The cutter head of a gear shaping machine swings by a fraction of a millimetre, so that the cutter clears the work on its way back. Two spring stacks, one on each side of the head, load it through this part. Positions are from the head's centre line at the height of the springs.

- Head: flat rear face, 316 mm wide, with M12 threads at x = ±100 and ±138 mm.
- Spring rods: 25 mm diameter, at x = ±228 mm, square to that face. The head moves about 0.4 mm along them.
- Disc springs round the rods bear on their 50 mm outer edge. The left stack pushes rearward with up to 3.8 kN, the right one forward with up to 4.1 kN.
- Room: a bracket begins 32 mm above the centre. The end of the crank's bolt sweeps past 22 mm behind the head's face, with its nut 2 mm farther back. Both stay within 83 mm of the crank's axis, which lies 45 mm to the right of the centre and 87 mm above it.
- Oil splash.
- 40 a year.

Both springs act 70 mm outside the head, so the part is a beam that sticks out on each side. The crank's bolt limits its thickness: 20 mm leaves 2 mm, of which the swing takes about 0.4. The screws' heads stand 12 mm behind the bar, but outside the sweep of bolt and nut: the nearest is √(55² + 87²) = 103 mm from the crank's axis, which leaves 103 − 83 − 9 = 11 mm.

The height is 50 mm, which just carries the springs' outer edge and stays 7 mm below the bracket. The ends reach 28 mm past the rods, 3 mm more than the springs.

The left arm is the worst case, because its spring pulls the bar off the head and the outer screw is the support. Through that screw's 13.5 mm hole the stress is 3,800 × 90/((50 − 13.5) × 20²/6) = 141 N/mm². C45 carries that with a good margin.

The rods pass through 27 mm holes with 1 mm all round, so the swinging head does not rub on them. With a flat shape and 40 a year, the bar is laser cut from 20 mm plate and drilled.

The model, in build123d:

```python
"""Spring bar, lying flat: its face on the head is z = 0, z points to the rear and y up."""

from functools import cache
from typing import NamedTuple
from build123d import *

LEFT, RIGHT, FRONT, BACK, DOWN, UP = (Vector(v) for v in ((-1, 0, 0), (1, 0, 0), (0, -1, 0), (0, 1, 0), (0, 0, -1), (0, 0, 1)))
ADD = Mode.ADD
CUT = Mode.SUBTRACT
STANDING, HANGING = (Align.CENTER, Align.CENTER, Align.MIN), (Align.CENTER, Align.CENTER, Align.MAX)


def both(half, middle=0):
    return middle - half, middle + half


def grid(us, vs):
    return [(u, v) for u in us for v in vs]


def seat(at, out, across=None):
    """The place of a piece whose z points along out; on a wall its y points up unless across gives its x."""
    if across is None:
        across = RIGHT if abs(Vector(out).Z) > 0.99 else UP.cross(Vector(out))
    return Plane(at, x_dir=across, z_dir=out).location


class Screws(NamedTuple):
    """A set of screws: spots on the joint face at seat, and grip from there to the heads."""
    standard: str
    d: int
    length: int
    seat: Location
    spots: list
    grip: float

    def on(self, frame):
        return [frame.inverse() * self.seat * Pos(u, v) for u, v in self.spots]


CLEAR = {3: 3.4, 4: 4.5, 5: 5.5, 6: 6.6, 8: 9, 10: 11, 12: 13.5, 16: 17.5, 20: 22}
COUNTERBORE = {5: 10, 6: 11, 8: 14, 10: 18, 12: 20, 16: 26, 20: 33}
FACE_Y = -90
HEAD_Y = (FACE_Y - 1, 100)
KNOB_X = 228
KNOB_Z = 1113
BAR_T = 20
TRAIN_D = 25
CAP = "ISO4762"
BAR_SCREWS = Screws(CAP, 12, 35, seat((0, HEAD_Y[1], KNOB_Z), BACK), grid((-138, -100, 100, 138), (0,)), BAR_T)


def plane_of(axis, at):
    """The plane across an axis; its two coordinates are the other axes in the order x, y, z."""
    return {"x": Plane.YZ.offset(at), "y": Plane.XZ.offset(-at), "z": Plane.XY.offset(at)}[axis]


def pull(sketch, axis, span, mode):
    way = {"x": RIGHT, "y": BACK, "z": UP}[axis]
    extrude(plane_of(axis, min(span)) * sketch, amount=max(span) - min(span), dir=way, mode=mode)


def block(x, y, z, r=0, axis="z", mode=ADD):
    """A block between limits, with radius r on the edges along the axis."""
    span, u, v = {"x": (x, y, z), "y": (y, x, z), "z": (z, x, y)}[axis]
    with BuildSketch() as s:
        with Locations((sum(u) / 2, sum(v) / 2)):
            if r:
                RectangleRounded(abs(u[1] - u[0]), abs(v[1] - v[0]), r)
            else:
                Rectangle(abs(u[1] - u[0]), abs(v[1] - v[0]))
    pull(s.sketch, axis, span, mode)


def boss(axis, at, d, span, mode=ADD):
    """Rounds of diameter d along the axis, at one place or a list of places."""
    with BuildSketch() as s:
        with Locations(*(at if isinstance(at, list) else [at])):
            Circle(d / 2)
    pull(s.sketch, axis, span, mode)


def bore(axis, at, d, span):
    boss(axis, at, d, span, CUT)


def clearance(screws, frame=None, sunk=0):
    """Clearance holes for a set of screws in a piece that lies at frame (their seat, if left out)."""
    d, grip = screws.d, screws.grip
    with Locations(*screws.on(screws.seat if frame is None else frame)):
        Cylinder(CLEAR[d] / 2, grip, align=STANDING, mode=CUT)
        with Locations((0, 0, grip)):
            if screws.standard == "ISO10642":
                Cone(d / 2, 1.12 * d, 0.62 * d, align=HANGING, mode=CUT)
            if sunk:
                Cylinder(COUNTERBORE[d] / 2, sunk, align=STANDING, mode=CUT)


@cache
def make_spring_bar():
    with BuildPart() as p:
        block(both(KNOB_X + 28), both(25), (0, BAR_T), 8)
        bore("z", grid(both(KNOB_X), (0,)), TRAIN_D + 2, (0, BAR_T))
        clearance(BAR_SCREWS)
    return p.part


result = make_spring_bar()
```
